This part closes the underside of a greenhouse rover against splashes. Distances run forward from the drive axle and sideways from the centre plane. It lies under a frame with rails at 168 mm each side and a cross member at 440 mm. A liftable shell surrounds it, with inner faces at 198 mm each side and 543 mm forward, and its skirt ends 10 mm below the frame. Another floor sheet begins at 49 mm. Cooling air, 28 m³/h, must leave downward beside the skirt. Castor plates are clamped up through the floor by M6 screws at 168/501, 168/440 and 115/440 mm on both sides, each castor pushing up with 520 N. The shell's M5 screws pass at 168/412 and 168/70 mm. Thirty are needed a year.

Air has to get out where water must not get in. I make a tray 392 mm wide with its front at 541 mm, which leaves 2 mm to the skirt on three sides. That gap is about 2700 mm², so 28 m³/h leaves at roughly 3 m/s. Lips 30 mm high stand inside the skirt, and a splash would have to climb the narrow gap against that flow.

It is 2 mm 5052 sheet, laser-cut and folded. The front corners are notched 5 mm so that the lips fold without meeting. Left open, each notch would be a slit about 4 mm wide between the lips, where a splash gets straight in. So both are filled with neutral-cure silicone, flush with the lips' outer faces and over their full 30 mm height, before the pan is fitted. The rear edge stops 0.5 mm short of the next sheet.

The castors' load passes straight through the clamped sheet into the frame and does not bend it. Fifteen 7 mm holes give the screws room to adjust: ten are for the castor plates and the shell, and five hold the pan itself. The outline's cut edges are broken 0.3 mm.

CAD program (FreeCAD, mm):

```python
"""Floor pan. Closed underneath; its three lips stand inside the skirt.

Forward from the drive axle is -y, and z = 0 is the pan's underside.
"""

import math

import FreeCAD as App
import Part
from FreeCAD import Vector

SIDES = (-1, 1)  # right, left
SHEET = 2
BEND_R = 2
SHEET_HOLE = 7
EDGE_BREAK = 0.3  # brushed on the cut edges of shell and floor
SHELL_W = 400
SHELL_L = 600
REAR_Y = 55
FRONT_Y = REAR_Y - SHELL_L
INNER_W = SHELL_W - 2 * SHEET
LUG_Y = (-412, -70)
RAIL_X = 168
MID_Y = -39
CROSS_Y = -440
CASTOR_Y = -501
PAN_GAP, PAN_LIP, PAN_SEAM = 2, 30, MID_Y - 10  # the fan's air leaves down the gap between these lips and the skirt
PAN_W = INNER_W - 2 * PAN_GAP
PAN_FRONT = FRONT_Y + SHEET + PAN_GAP
PAN_SCREW_Y = (-160, -375)
PAD_X = (102, 192)


def bent(points, radius):
    """The edges of an open line whose square corners are rounded."""
    edges = []
    start = points[0]
    for a, corner, b in zip(points, points[1:], points[2:]):
        back = (a - corner).normalize()
        ahead = (b - corner).normalize()
        first = corner + back * radius
        middle = corner + (back + ahead) * (radius * (1 - math.sqrt(0.5)))
        last = corner + ahead * radius
        edges.append(Part.LineSegment(start, first).toShape())
        edges.append(Part.Arc(first, middle, last).toShape())
        start = last
    edges.append(Part.LineSegment(start, points[-1]).toShape())
    return edges


def folded(points, normal):
    """The section of folded sheet: points follow its outer face, with the metal on their left."""
    ways = [(b - a).normalize() for a, b in zip(points, points[1:])]
    lefts = [normal.cross(w) for w in ways]
    shifts = [lefts[0], *(a + b for a, b in zip(lefts, lefts[1:])), lefts[-1]]
    inner = [p + s * SHEET for p, s in zip(points, shifts)]
    edges = bent(points, BEND_R + SHEET)
    edges.append(Part.LineSegment(points[-1], inner[-1]).toShape())
    edges += bent(inner[::-1], BEND_R)
    edges.append(Part.LineSegment(inner[0], points[0]).toShape())
    return Part.Face(Part.Wire(edges))


def cut_edges(sheet):
    """Both edges of a sheet's outline, all round."""
    rim = [face for face in sheet.Faces if 2 * face.Area / face.OuterWire.Length < SHEET]
    return [edge for face in rim for edge in face.Edges if abs(edge.Length - SHEET) > 0.01]


PAD_HOLES = [(RAIL_X, CASTOR_Y), (RAIL_X, CROSS_Y), (PAD_X[0] + 13, CROSS_Y)]
PAN_SCREWS = [(s * RAIL_X, y) for s in SIDES for y in PAN_SCREW_Y] + [(0, CROSS_Y)]
LUG_SCREWS = [(s * RAIL_X, y) for s in SIDES for y in LUG_Y]
PAD_SCREWS = [(s * x, y) for s in SIDES for x, y in PAD_HOLES]
PAN_HOLES = PAN_SCREWS + PAD_SCREWS + LUG_SCREWS
PAN_END = PAN_SEAM - 0.5
PAN_NOTCH = BEND_R + 1.5 * SHEET  # the notch relieves its front corners; the silicone that fills it is left off
NOSE_X = PAN_W / 2 - PAN_NOTCH
PAN_SECTION = [
    Vector(-PAN_W / 2, PAN_END, PAN_LIP),
    Vector(-PAN_W / 2, PAN_END, 0),
    Vector(PAN_W / 2, PAN_END, 0),
    Vector(PAN_W / 2, PAN_END, PAN_LIP),
]
PAN_NOSE = [
    Vector(-NOSE_X, PAN_FRONT, PAN_LIP),
    Vector(-NOSE_X, PAN_FRONT, 0),
    Vector(-NOSE_X, PAN_FRONT + PAN_NOTCH, 0),
]

channel = folded(PAN_SECTION, Vector(0, -1, 0)).extrude(Vector(0, PAN_FRONT + PAN_NOTCH - PAN_END, 0))
nose = folded(PAN_NOSE, Vector(1, 0, 0)).extrude(Vector(2 * NOSE_X, 0, 0))
pan = channel.fuse(nose).removeSplitter()
pan = pan.makeChamfer(EDGE_BREAK, cut_edges(pan))
holes = [Part.makeCylinder(SHEET_HOLE / 2, SHEET + 2, Vector(x, y, -1)) for x, y in PAN_HOLES]

result = pan.cut(holes)
Part.show(result)
```
